Each end of a conveyor's transfer roller needs a cap that carries the roller on its bearing. The roller's barrel is a steel tube, 50 mm outside and 46 mm inside. The bearing is a 6002 (15 x 32 x 9 mm, inner ring 20.4 mm across) on a fixed 15 mm axle, and its outer face must lie flush with the roller's end, 5 mm outside the tube's end. A passing crate loads each bearing with up to 2 kN, at walking pace or slower. Cap and bearing must hold without screws or glue. 400 a year, for indoor use.

Two press fits settle this part: one into the tube, one round the bearing. Acetal gives a little, so both are drawn 0.08 mm tight. That suits the ground bearing, but not the tube as it comes: its bore can be 0.2 mm over size, which leaves a 46.08 mm plug 0.12 mm loose. So the tube's designer is asked to have its ends bored to 46.3 mm (+0.04/0), 18 mm deep, and the plug is 46.38 mm (+0.05/0), which keeps it 0.04 to 0.13 mm tight. The cap is turned from bar.

The flange is 50 mm across, level with the tube, and 5 mm thick. Behind it a smooth 46.38 mm plug goes 17 mm into the tube, with a tapered tip to start it. A knurl would raise the plastic by more than this fit allows. At 0.04 mm tight the plug presses on the bore with about 1.4 MPa, and at a friction of 0.2 grips with 1.4 x 2,180 x 0.2 = 610 N: ample for a free-running roller, even when creep has halved it.

The bearing seat is 31.92 mm in diameter and 9 mm deep from the end face. At 2 kN it sees 2,000 / (32 x 9) = 7 MPa, which acetal bears. Behind it the hole narrows to 25 mm: the shoulder stops the outer ring and turns clear of the inner ring and the fixed axle. Between seat and tube 7.2 mm of plastic remain.

The part in build123d (millimetres):

```python
"""Roller cap."""

from build123d import *

ROLLER_D = 50
ROLLER_CAP_T = 5
ROLLER_BORE = 46.3  # of the tube's ends, bored to +0.04/0; the plug is turned to +0.05/0
TIGHT_IN_PLASTIC = 0.08
ROLLER_BEARING = (15, 32, 9, 20.4)


def turned(profile):
    """Revolves (radius, z) points about z."""
    with BuildSketch(Plane.XZ) as section:
        Polygon(*profile, align=None)
    revolve(section.sketch, Axis.Z)


def roller_cap_profile():
    """z = 0 is the roller's end; the plug is pressed into the tube's bored end, and a 6002 into the seat."""
    r, plug, seat, depth = ROLLER_D / 2, (ROLLER_BORE + TIGHT_IN_PLASTIC) / 2, (ROLLER_BEARING[1] - TIGHT_IN_PLASTIC) / 2, ROLLER_BEARING[2]
    outside = [(plug - 1, -22), (plug, -20), (plug, -ROLLER_CAP_T), (r, -ROLLER_CAP_T), (r, -1), (r - 1, 0)]
    return outside, [(seat + 0.5, 0), (seat, -0.5), (seat, -depth), (12.5, -depth), (12.5, -22)]


outside, inside = roller_cap_profile()
with BuildPart() as cap:
    turned(outside + inside)

result = cap.part
```
